This gear turns a hand-driven spindle's 90° into 120° of a pinion whose axis crosses at right angles. From the crossing point along the spindle: the 8 mm square spindle ends at 12 mm, with an M4 screw and a 12 x 1 mm washer on its end; a fixed plate from 17 to 19 mm has a 16.2 mm bore that must support the spindle here, though notches leave only two opposite 66° arcs of it, centred square to the pinion's axis; the next piece on the spindle begins at 23.6 mm. The pinion has 12 straight teeth, 25° pressure angle, module 1.75 at a 21 mm pitch diameter, and a hub near it reaches 7.7 mm from the crossing axis. Side walls stand 16 mm from the spindle's axis; the worst torque, with a jammed switch, is 29 N m, and 20,000 are made a year.

A ratio of 120 to 90 with 12 teeth on the pinion needs 16 here. Sintered steel, hardened to about 40 HRC, gives finished teeth and a square bore straight from the press.

The teeth start 8 mm from the crossing point, 0.3 mm clear of the hub there. They run out into a disc of 31.2 mm diameter, 0.4 mm inside the side walls. The disc closes the tooth ends and lets a shelf of the die form them. At a mean radius of 13 mm, 29 N m puts about 2.2 kN on the teeth.

Behind the disc a 15.9 mm hub turns in the plate's bore, so the wheel is also the spindle's rear bearing. The teeth press it mostly square to the pinion's axis, onto the arcs that the notches leave. It ends at 23.5 mm, 0.1 mm before the next piece. The 8.1 mm square leaves 2.4 mm of hub at its corners. A 12.6 mm recess sinks the washer and screw between the teeth.

CAD program (build123d, mm):

```python
"""Bevel wheel. Its apex, the crossing point, is at the origin, and Z runs along the spindle toward the plate.
SHAFT_X, PLATE_XS, TOGGLE_X, SPINDLE_BACK and CHEEK_ZS count from a plane 36 mm before the crossing point."""

from math import acos, asin, atan, cos, degrees, hypot, radians, sin, tan
from build123d import *

SHAFT_X = 36
SHAFT_SQUARE = 8
SHAFT_CORNER = 0.5
MODULE = 1.75
PRESSURE = 25
BACKLASH = 0.2
WHEEL_TEETH = 16
PINION_TEETH = 12
PLATE_XS = (53, 72)
TOGGLE_X = 63.5
TOGGLE_T = 2.5
WHEEL_D, WHEEL_TOE, WHEEL_WEB, WHEEL_BACK = 31.2, 8, 14.7, PLATE_XS[0] - 0.1 - SHAFT_X
SPINDLE_BACK = 48
BEARING_D = 16
WASHER_D = 12
CHEEK_ZS = (TOGGLE_X - 1.5 * TOGGLE_T - 0.15, TOGGLE_X + 0.5 * TOGGLE_T + 0.15)
UP = (Align.CENTER, Align.CENTER, Align.MIN)


def polar(r, angle):
    return r * cos(radians(angle)), r * sin(radians(angle))


def bevel_teeth(teeth, mate, near, far, first):
    """Straight bevel teeth of spherical involute form, their apex at the origin, between two heights."""
    pitch, step = atan(teeth / mate), 2 / hypot(teeth, mate)
    base, tip, root = asin(sin(pitch) * cos(radians(PRESSURE))), pitch + atan(step), pitch - atan(1.25 * step)

    def roll(cone):
        return degrees(acos(cos(cone) / cos(base)) / sin(base) - acos(tan(base) / tan(cone))) if cone > base else -30 * (base - root) - 0.8

    half = 90 / teeth - degrees(BACKLASH / 2 / MODULE / teeth) + roll(pitch)
    start = max(base + 0.01, root + 0.4 * step)  # below it the tooth widens to its root
    cones = root, start, (start + tip) / 2, tip
    with BuildPart() as gear:
        for z in (near, far):
            with BuildSketch(Plane.XY.offset(z)):
                with BuildLine():
                    for k in range(teeth):
                        at = first + 360 * k / teeth
                        rise, fall = ([polar(z * tan(c), at + sign * (half - roll(c))) for c in cones] for sign in (-1, 1))
                        for flank in (rise, fall):
                            Line(flank[:2])
                            ThreePointArc(flank[1], flank[2], flank[3])
                        Line(rise[-1], fall[-1])
                        Line(fall[0], polar(z * tan(root), at + 360 / teeth - half + roll(root)))
                make_face()
        loft(ruled=True)
    return gear.part


with BuildPart() as wheel:
    add(bevel_teeth(WHEEL_TEETH, PINION_TEETH, WHEEL_TOE, WHEEL_WEB, 180 / WHEEL_TEETH))
    Cylinder(WHEEL_D / 2, WHEEL_BACK, align=UP, mode=Mode.INTERSECT)
    for d, z0, z1 in ((WHEEL_D, WHEEL_WEB, WHEEL_BACK), (BEARING_D - 0.1, WHEEL_BACK, CHEEK_ZS[0] - 0.1 - SHAFT_X)):
        with Locations((0, 0, z0)):
            Cylinder(d / 2, z1 - z0, align=UP)
    Cylinder(WASHER_D / 2 + 0.3, SPINDLE_BACK - SHAFT_X, align=UP, mode=Mode.SUBTRACT)
    with BuildSketch():
        RectangleRounded(SHAFT_SQUARE + 0.1, SHAFT_SQUARE + 0.1, SHAFT_CORNER)
    extrude(amount=CHEEK_ZS[0], mode=Mode.SUBTRACT)

result = wheel.part
```
